Under each rotor of a toy quadcopter a small gear runs below a flat deck. Design the cover that keeps fingers off it and lets the motor's warm air out.

Take the rotor axis as centre, x outward along the arm, depths from the deck's underside.
- Gear: 17.2 mm across. Its shaft ends 3.5 mm down and moves 0.2 mm either way. When an owner pushes on a new propeller from above, the cover must back that shaft.
- Pinion: 9.75 mm inboard, ending 2.7 mm down; the motor's shaft ends at 2.9 mm.
- Lamp: 3 mm, at x = 14.3, reaching 1.7 mm down. It must shine out.
- Fixing: two 1.7 × 6 mm tapping screws at (2, ±12.9) into bosses above the 0.9 mm deck, through deck holes of 3.7 and 4.6 mm. They also carry the rotor's 0.7 N lift.
- The flat deck ends at 19 mm radius.
- Air: comes down through four 8 mm holes in the deck, centred 12.5 mm from the axis.
- Guard: sockets for a propeller guard open downward on both sides of the deck, from y = ±19.2 mm outward.

We need 400,000 a year; it will hit stones.

Polypropylene dents and springs back where a brittle plastic would crack on a stone, so I mould the cover in it: a dish 36.6 mm across and 5 mm deep with a 0.8 mm wall. Its floor lies 4.2 mm below the deck, clear of the shaft at its lowest, 3.7 mm.

A short stub in the middle rises to 3.9 mm. The running shaft never touches it, but a shaft pushed down with a new propeller lands on it after 0.2 mm more. The floor alone is too limp for that push, though: taken as a 0.8 mm polypropylene plate (1,300 MPa) held fast at 11.4 mm radius, it bows by 0.4 mm for every 10 N, and a propeller's press fit can take several times that. The push has to be met from below in any case, because the pods lie outside the skids and the craft would tip. So the floor has a pad right under the stub, 7 mm across and 0.4 mm proud, and the owner's instructions call for a fingertip or a block against it. The push then runs straight through stub, floor and pad, and doesn't bend the floor. At 40 N the shaft's end, 1.37 mm across inside its chamfer, bears on the stub with 40 / 1.47 = 27 MPa; polypropylene yields at about 30 MPa.

A stiffer floor would do worse. The propeller meets its upper bush once the shaft is 0.2 mm below its middle place, but the stub stands 0.4 mm below it. With the pad, 1.2 mm thick in all, the floor still bows by about 0.23 mm for every 10 N. So the finger lifts it by the missing 0.2 mm with about 9 N more than the press fit takes, and the propeller goes fully home.

The screws sit in wells on 1.2 mm seats, which leaves 6 - 1.2 - 0.9 = 3.9 mm of thread in the bosses. Round pilots of 3.5 and 4.4 mm enter the deck's two holes. Equal ones would let the cover on turned round, 4 mm off centre. These fit one way only, so the lamp always meets its opening of about 4.8 mm square.

Air leaves by a 5.4 mm hole near the pinion and a 3.6 mm one opposite, both too small for a finger. The outside has a ring of fine ribs, and the rim two side notches, next to the guard's sockets.

CAD program (build123d, mm):

```python
"""Pod cover. The rotor axis is z, up, and x points outward along the arm. The deck's underside lies at z = -11.4 (POD_BOTTOM), its top at -10.5 (DECK)."""

import math
from functools import cache
from build123d import *

WALL = 0.9
DRAFT = 1
POD_BOTTOM = -11.4
DECK = POD_BOTTOM + WALL
COVER_R, COVER_FLAT, COVER_BOTTOM, COVER_RIBS = 18.3, 11.5, -16.4, 36
COVER_SCREWS = ((2, 12.9), (2, -12.9))
COVER_PILOTS = (3.5, 4.4)  # unequal, so that the cover fits one way only
COVER_NOTCH_D, COVER_NOTCH_Y = 5, 19
COVER_SEAT, COVER_WALL = POD_BOTTOM - 1.2, 0.8
COVER_HOLES = ((6.5, 3.6), (-8.5, 5.4))  # place along the arm, diameter
COVER_PAD_D, COVER_PAD_H = 7, 0.4  # under the stub, where a finger or block meets the push on a new propeller
LAMP_X = 14.3
CLEAR_D = 1.9
WELL_D = 4
SHAFT_BOTTOM = -14.9
END_PLAY = 0.4


def peg(d0, d1, z0, z1, mode=Mode.ADD):
    """A round boss or hole at each current location, d0 across at z0 and d1 at z1."""
    base = Plane.XY.offset(z0)
    add(Solid.make_cylinder(d0 / 2, z1 - z0, base) if d0 == d1 else Solid.make_cone(d0 / 2, d1 / 2, z1 - z0, base), mode=mode)


def far_edge(solid, z, radius):
    """The solid with the edge of its end at z rounded."""
    with BuildPart(mode=Mode.PRIVATE) as part:
        add(solid)
        if radius:
            fillet(part.faces().sort_by(lambda face: abs(face.center().Z - z))[0].edges(), radius)
    return part.part


def block(length, width, z0, z1, draft=0, corner=0, edge=0):
    """A block of this size at z0 that narrows toward z1 by its draft, with the radii of its corners and of its far edge."""
    sections = []
    for z, inset in ((z0, 0), (z1, abs(z1 - z0) * math.tan(math.radians(draft)))):
        with BuildSketch(Plane.XY.offset(z)) as section:
            if corner:
                RectangleRounded(length - 2 * inset, width - 2 * inset, corner - inset)
            else:
                Rectangle(length - 2 * inset, width - 2 * inset)
        sections.append(section.sketch.face().outer_wire())
    solid = Solid.make_loft(sections, ruled=True)
    return far_edge(solid, z1, edge) if edge else solid


def profile(*points, plane=Plane.XZ):
    """A closed outline of lines; a point in a list of its own is the middle of an arc."""
    with BuildSketch(plane) as sketch:
        with BuildLine():
            for before, here, after in zip(points[-1:] + points, points, points[1:] + points[:1]):
                if isinstance(here, list):
                    ThreePointArc(before, here[0], after)
                elif not isinstance(after, list):
                    Line(here, after)
        make_face()
    return sketch.sketch


@cache
def cover_skin():
    top, low = POD_BOTTOM, COVER_BOTTOM
    rib = profile((COVER_FLAT + 0.9, low + 0.6), (COVER_FLAT + 1.1, low + 0.05), [(15.3, low + 1.25)], (17.1, low + 2.75), (16.9, low + 3.3), [(15, low + 1.85)])
    with BuildPart() as skin:
        revolve(profile((0, top), (COVER_R, top), (COVER_R - 0.05, top - 0.7), (COVER_R - 0.4, top - 1.2), [(15.2, low + 1.55)], (COVER_FLAT, low), (0, low)))
        with PolarLocations(0, COVER_RIBS, 180 / COVER_RIBS):
            add(Solid.extrude(rib.face().moved(Pos(0, -WALL / 2)), (0, WALL, 0)))
        peg(COVER_PAD_D - 0.2, COVER_PAD_D, low - COVER_PAD_H, low + COVER_WALL / 2)
        with Locations(*COVER_SCREWS):
            peg(WELL_D - 0.25, WELL_D - 0.4, low - 1, COVER_SEAT, Mode.SUBTRACT)
            peg(CLEAR_D, CLEAR_D, COVER_SEAT, top, Mode.SUBTRACT)
        for x, d in COVER_HOLES:
            with Locations((x, 0)):
                peg(d, d, low, low + COVER_WALL, Mode.SUBTRACT)
        with Locations((LAMP_X + 0.1, 0)):  # the lamp shines through this notch
            add(block(4.8, 4.8, low - 1, top - 0.2, DRAFT, 1), mode=Mode.SUBTRACT)
        with Locations((0, COVER_NOTCH_Y), (0, -COVER_NOTCH_Y)):  # in the rim, next to the side sockets for the propeller guard
            peg(COVER_NOTCH_D + 0.3, COVER_NOTCH_D, low, top, Mode.SUBTRACT)
    return skin.part


@cache
def cover_room():
    top, low = POD_BOTTOM, COVER_BOTTOM
    with BuildPart() as room:
        revolve(profile((0, top), (COVER_R - COVER_WALL, top), (COVER_R - 1.1, top - 0.7), [(14.8, low + 2.25)], (COVER_FLAT - 0.1, low + COVER_WALL), (0, low + COVER_WALL)))
        with Locations(*COVER_SCREWS):
            peg(WELL_D + 1.65, WELL_D + 1.4, low, top, Mode.SUBTRACT)
        peg(3, 2, low + COVER_WALL, SHAFT_BOTTOM - END_PLAY, Mode.SUBTRACT)  # backs the shaft while a spare propeller is pushed on
    return room.part


with BuildPart() as cover:
    add(cover_skin())
    add(cover_room(), mode=Mode.SUBTRACT)
    for place, d in zip(COVER_SCREWS, COVER_PILOTS):  # pilots that enter the pod's deck
        with Locations(place):
            peg(d, d - 0.1, POD_BOTTOM, DECK - 0.2)
            peg(CLEAR_D, CLEAR_D, POD_BOTTOM, DECK, Mode.SUBTRACT)

result = cover.part
```
